In the short-circuit release of our breaker a moving iron core jumps up toward a fixed one. Please design the fixed one.

It hangs from the top leg of a steel frame, 1.5 thick with a 4.1 hole; take the underside of that leg as zero. The moving core, 5.5 in diameter, must be stopped 4.0 below it. Both sit in a plastic tube, 8.1 outside, whose upper end has a bore of 6.06 and must be held by this piece.

A brass rod of 1.5 diameter has to pass through the middle. A return spring, 2.7 outside and 2.0 inside, pushes up against the lower face with 3 N. The piece goes in from below, through an 8.3 hole and the 8.3 bore of the coil. The magnetic pull is about 7 N, with a blow at each short circuit. Above the leg 2.5 is free. We need 2,000,000 a year.

It must conduct flux, stop the moving core and hold the tube, all in a round piece, so I cold head it from soft steel and zinc plate it.

The lower part is 6.1 in diameter and 3.2 long. It is knurled and pressed into the 6.06 bore, so the tube needs no other fastening. Above it a flange of 7.6 x 0.8 bears on the frame and stops the tube. It still passes the 8.3 openings. Together they put the lower face exactly 4.0 below the leg.

A spigot of 4.0 goes through the frame and is riveted over to a head of 4.8 x 0.4, within the free height. The riveting is done before the tube goes on, so the plastic never takes that force.

A bore of 1.7 is drilled through for the rod, with 0.1 of play all round. It is smaller than the spring's inside, so the spring keeps a flat seat.

The part in CadQuery (millimetres):

```python
"""Fixed core. As set: knurled in the tube, and riveted over the yoke (the steel frame).

Z points up from the core's lower face; the underside of the frame's top leg is at Z = 4.0.
"""

import cadquery as cq

PLAY = 0.1
CORE_L = 11.5
CORE_TAIL = 1.5
STROKE = 2.4
POLE_D = 6.1
POLE_FLANGE = (7.6, 0.8)
POLE_SPIGOT = 4
POLE_HEAD = (4.8, 0.4)
ROD_D = 1.5
YOKE_T = 1.5
YOKE_Y = (-19.4, -3)
YOKE_SPAN = YOKE_Y[1] - YOKE_Y[0]
POLE_L = YOKE_SPAN + CORE_TAIL - CORE_L - STROKE

bore = ROD_D + 2 * PLAY

result = (
    cq.Workplane("XY")
    .circle(POLE_D / 2)
    .extrude(POLE_L - POLE_FLANGE[1])
    .faces(">Z")
    .workplane()
    .circle(POLE_FLANGE[0] / 2)
    .extrude(POLE_FLANGE[1])
    .faces(">Z")
    .workplane()
    .circle(POLE_SPIGOT / 2)
    .extrude(YOKE_T)
    .faces(">Z")
    .workplane()
    .circle(POLE_HEAD[0] / 2)
    .extrude(POLE_HEAD[1])
    .faces(">Z")
    .workplane()
    .hole(bore)
)
```
